This cover closes the gear room of a miniature servo, guides its output and hangs it in the model. It is clear blue; we need 200,000 a year. Datum: middle of its rim, z up. The case below tapers from 19.8 × 8.2 mm at its foot to 19.6 × 8.0 mm at this rim, with sockets 1.0 × 0.65 deep at (±8.85, ±3.05).

Inside, on the centre line:
- x = −5.8: output journal 3.9, shoulder at z = 7.3; wheel 6.1 across from 3.35 to 6.3; below it a 6.5 wheel up to 0.95. A lug of 2.8 radius, 31° wide, reaches 7.25, points to −x at mid travel and must stop at ±100°.
- x = −1.6: 1 mm pin to 7.4; wheel 6.1 across to 3.0, pinion 3.3 across to 6.35.
- x = 2.225: 0.6 mm pin to 5.0; wheel 4.8 across to 0.6.
- x = 5.15: motor pinion 1.7 across to 0.8.

Gears may lift 0.2 mm. Two 1 mm thread-forming screws reach 3.2 at (2.4, ±3.1). Mounting: two 1.9 mm holes 24 mm apart, seated at z = 0. A pushrod pulls the output with 5.4 N at 11.3. Clear walls much under 1 mm fill badly.

The output wheel and its pinion stand higher than the rest of the train, so only their surroundings rise: a tower of 8.06 mm, with a lobe beside it for the taller pin. The rest of the roof stays low, to save mass.

I mould the cover in clear polycarbonate with 1.05 mm walls and tabs. Beside the wheels the walls thin to 0.70 mm, and outside the screws to about 0.5 mm, for want of room. The tower top and a small collar give the journal a 3.93 mm bush, and both pins get seats formed by the same insert as this bush, so the centres agree.

A rib beside the thinner pin keeps its gear from lifting more than 0.2 mm. Two ribs under the tower top stop the lug at ±100°. They overlap it by only 0.55 × 0.6 mm, meant for a hand or a fault, not for repeated stalls.

The screws form their thread in 0.85 mm pilot holes in bulges of the side walls. Four 0.9 mm pegs locate the rim.

CAD program (build123d, mm):

```python
"""Top cover. Origin in the middle of its rim."""

import math
from collections import namedtuple
from build123d import *

LENGTH, WIDTH, HEIGHT = 19.8, 8.2, 22
UPPER_SEAM = 13.5
ROOF = 18.4
WALL = 1.05
TOWER_TOP, LOBE_WALL = 1, 0.85  # thinner than the other walls, to leave room for the last mesh
CORNER, INNER_CORNER, EDGE = 0.5, 0.25, 0.15
DRAFT = 0.6
BEVEL_RUN, BEVEL_DROP = 2.9, 2
OUTPUT_X, TOWER_D = (WIDTH - LENGTH) / 2, 8.06
COLLAR_D, COLLAR_H = 4.8, 0.3
LOBE_REACH, LOBE_R, LOBE_ROOT_R, LOBE_TOP = 4.5, 2.55, 3.9, 20.9
BOSS_D, PIN_BOSS_H, ROOF_BOSS_X = 1.9, 0.75, 2.5
DIMPLE_X, DIMPLE_D, DIMPLE_DEPTH = 4.9, 1.6, 0.1
TAB_SPAN, TAB_HOLE_D, TAB_HOLE_PITCH = 28, 1.9, 24
UPPER_PEG_D, UPPER_PEG_L, UPPER_POST_D = 0.9, 0.5, 1.3  # short, so that the plastic round their sockets fills
DECK = 12.3  # top of the gear deck
LOBE_CEILING = LOBE_TOP - LOBE_WALL
TOWER_CEILING = HEIGHT - TOWER_TOP
FIT, JOURNAL_FIT = 0.02, 0.03  # play of gears and shafts, and of the output in its bush
SEAT_FIT = 0.01  # play of the two pins in their seats
END_PLAY = 0.2  # over each stack of gears; four sizes at most set it, so it lies between 0.08 and 0.32
ROOM = 0.15  # between what must not meet when the case is screwed shut
LEAD_IN, WIDE_LEAD_IN = 0.1, 0.3
SCREW_D = 1
SCREW_PITCH = 0.25
SCREW_X = 2.4
SCREW_Y = WIDTH / 2 - SCREW_D
SCREW_CLEAR_D, SCREW_PILOT_D = 1.05, 0.85
COLUMN_D, COLUMN_REACH = 4.4, 0.85  # each screw runs in a bulge of the wall, which reaches this far past its axis
SCREW_PLACES = [(SCREW_X, -SCREW_Y), (SCREW_X, SCREW_Y)]
COLUMN_PLACES = [(SCREW_X, side * (SCREW_Y - COLUMN_REACH + COLUMN_D / 2)) for side in (-1, 1)]
Mesh = namedtuple("Mesh", "module pinion wheel shift face centres")
AXLE_PITCH = 4.2  # output to main pin: nearer than the lobe's boss, so that the wheels fit inside the walls
MESHES = [
    Mesh(0.15, 9, 30, 0.1, 0.7, 2.925),
    Mesh(0.15, 10, 41, 0.1, 0.6, 3.825),
    Mesh(0.2, 11, 31, 0.3, 1.05, AXLE_PITCH),
    Mesh(0.2, 13, 29, 0.2, 1.7, AXLE_PITCH),
    Mesh(0.25, 11, 23, 0.1, 2.95, AXLE_PITCH),
]
WHEEL_GAP = END_PLAY + ROOM
STACK = [DECK + ROOM + sum(mesh.face + WHEEL_GAP for mesh in MESHES[1:k]) for k in range(1, len(MESHES))]
LEVELS = [STACK[1], *STACK]  # underside of each wheel; the first gear stands pinion down, its wheel level with the third
FIRST_GEAR_TOP = LEVELS[0] + MESHES[0].face
MAIN_PIN_X = OUTPUT_X + AXLE_PITCH
FIRST_PIN_X = MAIN_PIN_X + MESHES[1].centres
MAIN_PIN_D, MAIN_PIN_L, MAIN_PIN_Z, MAIN_PIN_ROOM = 1, 10, 10.9, 0.3
FIRST_PIN_D, FIRST_PIN_L, FIRST_PIN_Z = 0.6, 7, 11.5
SPLINE_D = 3.9
TIP_BEVEL = 0.4
TRAVEL, OVERTRAVEL = 90, 10  # the controller's range to each side, and from there to the stop
LUG_ANGLE, LUG_R = 2 * 360 / MESHES[4].wheel, 2.8  # two teeth wide
STOP_ANGLE, STOP_R = 22, 2.25
OUTPUT_ROOM_D = 6.3  # 0.1 clear of the wheel; the core pin that forms the bush forms this too
SLOPE = math.tan(math.radians(DRAFT))
ON = (Align.CENTER, Align.CENTER, Align.MIN)
UNDER = (Align.CENTER, Align.CENTER, Align.MAX)
FROM_LEFT = (Align.MIN, Align.CENTER)


def polar(radius, degrees):
    return radius * math.cos(math.radians(degrees)), radius * math.sin(math.radians(degrees))


def corners(inset):
    return GridLocations(LENGTH - 2 * inset, WIDTH - 2 * inset, 2, 2)


def standing(d, height, mode=Mode.ADD):
    """A drafted round that rises from the current locations, d across at its top."""
    Cone(d / 2 + SLOPE * height, d / 2, height, align=ON, mode=mode)


def hanging(d, height, mode=Mode.ADD):
    """A drafted round that hangs from the current locations, d across at its lower end."""
    Cone(d / 2, d / 2 + SLOPE * height, height, align=UNDER, mode=mode)


def mouth(d, size=LEAD_IN):
    """A lead-in chamfer at the current locations, for a hole of diameter d that opens up or down."""
    Cone(d / 2 + size, d / 2 - size, 2 * size, align=ON, mode=Mode.SUBTRACT)
    Cone(d / 2 - size, d / 2 + size, 2 * size, align=UNDER, mode=Mode.SUBTRACT)


def sector(inner, outer, start, end):
    """A part of a ring about the origin, between two angles."""
    with BuildSketch() as ring:
        with BuildLine():
            ThreePointArc(*(polar(outer, a) for a in (start, (start + end) / 2, end)))
            Line(polar(outer, end), polar(inner, end))
            ThreePointArc(*(polar(inner, a) for a in (end, (start + end) / 2, start)))
            Line(polar(inner, start), polar(outer, start))
        make_face()
    return ring.sketch


def lobe_outline(inset):
    """The lobe over the main pin, about the output axis: a round end with flanks that run into the tower."""
    angle = math.degrees(math.acos((LOBE_ROOT_R - LOBE_R) / LOBE_REACH))
    root_x, root_y = polar(LOBE_ROOT_R - inset, angle)
    end_x, end_y = polar(LOBE_R - inset, angle)
    end_x += LOBE_REACH
    with BuildSketch() as lobe:
        with BuildLine():
            Polyline((end_x, end_y), (root_x, root_y), (root_x, -root_y), (end_x, -end_y))
            ThreePointArc((end_x, -end_y), (LOBE_REACH + LOBE_R - inset, 0), (end_x, end_y))
        make_face()
    return lobe.sketch


def bevel_outline(inset):
    """What the bevel takes off the motor end of the top cover, in side view."""
    x, z = LENGTH / 2, ROOF - UPPER_SEAM - inset * math.hypot(1, BEVEL_DROP / BEVEL_RUN)
    with BuildSketch(Plane.XZ) as bevel:
        Polygon((x - 2 * BEVEL_RUN, z + BEVEL_DROP), (x, z - BEVEL_DROP), (x, z + BEVEL_DROP), align=None)
    return bevel.sketch


def tip_radius(module, teeth, shift):
    return module * (teeth / 2 + 1 + shift)


def wheel_shift(mesh):
    """The wheel's shift makes up the centre distance."""
    return mesh.centres / mesh.module - (mesh.pinion + mesh.wheel) / 2 - mesh.shift


def wheel_room(mesh):
    """The diameter that the case leaves free round a wheel."""
    return 2 * (tip_radius(mesh.module, mesh.wheel, wheel_shift(mesh)) + ROOM)


roof, tower, lobe = ROOF - UPPER_SEAM, HEIGHT - UPPER_SEAM, LOBE_TOP - UPPER_SEAM
ceiling, tower_ceiling, lobe_ceiling = roof - WALL, TOWER_CEILING - UPPER_SEAM, LOBE_CEILING - UPPER_SEAM
boss_end, wheel_top = FIRST_GEAR_TOP + WHEEL_GAP - UPPER_SEAM, LEVELS[4] + MESHES[4].face - UPPER_SEAM
tower_step = wheel_top - TIP_BEVEL + WIDE_LEAD_IN
with BuildPart() as cover:
    with BuildSketch():
        RectangleRounded(LENGTH, WIDTH, CORNER)
    extrude(amount=roof, taper=DRAFT)
    extrude(bevel_outline(0), amount=WIDTH, both=True, mode=Mode.SUBTRACT)
    # Mounting tabs
    with BuildSketch():
        SlotOverall(TAB_SPAN, WIDTH)
    extrude(amount=WALL, taper=DRAFT)
    with Locations((0, 0, WALL)), GridLocations(TAB_HOLE_PITCH, 0, 2, 1):
        hanging(TAB_HOLE_D, WALL, Mode.SUBTRACT)
    # Tower with its collar, and the lobe
    with BuildPart():
        with Locations((OUTPUT_X, 0, roof)):
            Cone(TOWER_D / 2, TOWER_D / 2 - SLOPE * (tower - roof), tower - roof, align=ON)
        fillet(edges().group_by(Axis.Z)[-1], EDGE)
    with BuildPart():
        extrude(Pos(OUTPUT_X, 0, roof) * lobe_outline(0), amount=lobe - roof, taper=DRAFT)
        fillet(edges().group_by(Axis.Z)[-1], EDGE)
    with BuildPart():
        with Locations((OUTPUT_X, 0, tower)):
            standing(COLLAR_D, COLLAR_H)
        fillet(edges().group_by(Axis.Z)[-1], EDGE)
    # Bosses over the two pins, and the dimple in the roof
    for x, z in ((OUTPUT_X + LOBE_REACH, lobe), (ROOF_BOSS_X, roof)):
        with BuildPart():
            with Locations((x, 0, z)):
                standing(BOSS_D, PIN_BOSS_H)
            fillet(edges().group_by(Axis.Z)[-1], 2 * EDGE)
    with Locations((DIMPLE_X, 0, roof)):
        Cone(DIMPLE_D / 2 - DIMPLE_DEPTH, DIMPLE_D / 2, DIMPLE_DEPTH, align=UNDER, mode=Mode.SUBTRACT)
    # Gear room
    with BuildPart(mode=Mode.SUBTRACT):
        with BuildSketch():
            RectangleRounded(LENGTH - 2 * WALL, WIDTH - 2 * WALL, INNER_CORNER)
        extrude(amount=ceiling, taper=DRAFT)
        extrude(bevel_outline(WALL), amount=WIDTH, both=True, mode=Mode.SUBTRACT)
        with BuildPart():
            with Locations((OUTPUT_X, 0)):
                standing(2 * (LUG_R + ROOM), tower_ceiling)
            fillet(edges().group_by(Axis.Z)[-1], EDGE)
        extrude(Pos(OUTPUT_X, 0, ceiling) * lobe_outline(LOBE_WALL), amount=lobe_ceiling - ceiling, taper=DRAFT)
        # Hollows in the walls round the wheels
        with Locations((OUTPUT_X, 0)):
            standing(wheel_room(MESHES[2]), LEVELS[3] - UPPER_SEAM)
            standing(OUTPUT_ROOM_D, tower_step)
        with Locations((OUTPUT_X, 0, tower_step)):
            Cone(OUTPUT_ROOM_D / 2, OUTPUT_ROOM_D / 2 - TIP_BEVEL, TIP_BEVEL, align=ON)
        with Locations((MAIN_PIN_X, 0)):
            standing(wheel_room(MESHES[3]), ceiling)
        # Corner posts and screw columns
        with Locations((0, 0, roof)), corners(WALL):
            hanging(UPPER_POST_D, roof, Mode.SUBTRACT)
        with Locations((0, 0, roof)), Locations(*COLUMN_PLACES):
            hanging(COLUMN_D, roof - boss_end, Mode.SUBTRACT)
        # Rib that keeps the first gear down; its end is bevelled, to pass the pin
        with BuildPart(mode=Mode.SUBTRACT):
            with BuildSketch(Plane.XY.offset(ceiling)):
                with Locations((FIRST_PIN_X + FIRST_PIN_D / 2 + WIDE_LEAD_IN + FIT, 0)):
                    Rectangle(WALL, BOSS_D, align=FROM_LEFT)
            extrude(amount=FIRST_GEAR_TOP + END_PLAY - UPPER_SEAM - ceiling, taper=DRAFT)
            chamfer(edges().group_by(Axis.Z)[0].sort_by(Axis.X)[0], WIDE_LEAD_IN)
        # End stops for the lug of the output gear
        stop_face = 180 - TRAVEL - OVERTRAVEL - LUG_ANGLE / 2
        for start in (stop_face - STOP_ANGLE, -stop_face):
            stop = Pos(OUTPUT_X, 0, tower_ceiling) * sector(STOP_R, TOWER_D / 2, start, start + STOP_ANGLE)
            extrude(stop, amount=tower_ceiling - wheel_top - WHEEL_GAP, dir=(0, 0, -1), mode=Mode.SUBTRACT)
    # Output bush
    with Locations((OUTPUT_X, 0, tower_ceiling)):
        Cylinder((SPLINE_D + JOURNAL_FIT) / 2, TOWER_TOP + COLLAR_H, align=ON, mode=Mode.SUBTRACT)
        mouth(SPLINE_D + JOURNAL_FIT)
    # Pin seats, deeper than the longest pins. The spline finds its bush first, then the first pin its wide mouth
    with Locations((MAIN_PIN_X, 0, lobe_ceiling)):
        Cylinder((MAIN_PIN_D + SEAT_FIT) / 2, MAIN_PIN_Z + MAIN_PIN_L + MAIN_PIN_ROOM - LOBE_CEILING, align=ON, mode=Mode.SUBTRACT)
        mouth(MAIN_PIN_D + SEAT_FIT, ROOM)
    with Locations((FIRST_PIN_X, 0, ceiling)):
        Cylinder((FIRST_PIN_D + SEAT_FIT) / 2, FIRST_PIN_Z + FIRST_PIN_L + ROOM - ROOF + WALL, align=ON, mode=Mode.SUBTRACT)
        mouth(FIRST_PIN_D + SEAT_FIT, WIDE_LEAD_IN)
    # Pilot holes of the case screws
    with Locations(*SCREW_PLACES):
        Cylinder(SCREW_CLEAR_D / 2, boss_end + SCREW_PITCH, align=ON, mode=Mode.SUBTRACT)
        Cylinder(SCREW_PILOT_D / 2, ceiling, align=ON, mode=Mode.SUBTRACT)
    # Locating pegs
    with corners(WALL):
        Cylinder(UPPER_PEG_D / 2, UPPER_PEG_L, align=UNDER)
    chamfer(cover.edges().group_by(Axis.Z)[0], LEAD_IN)

result = cover.part
```
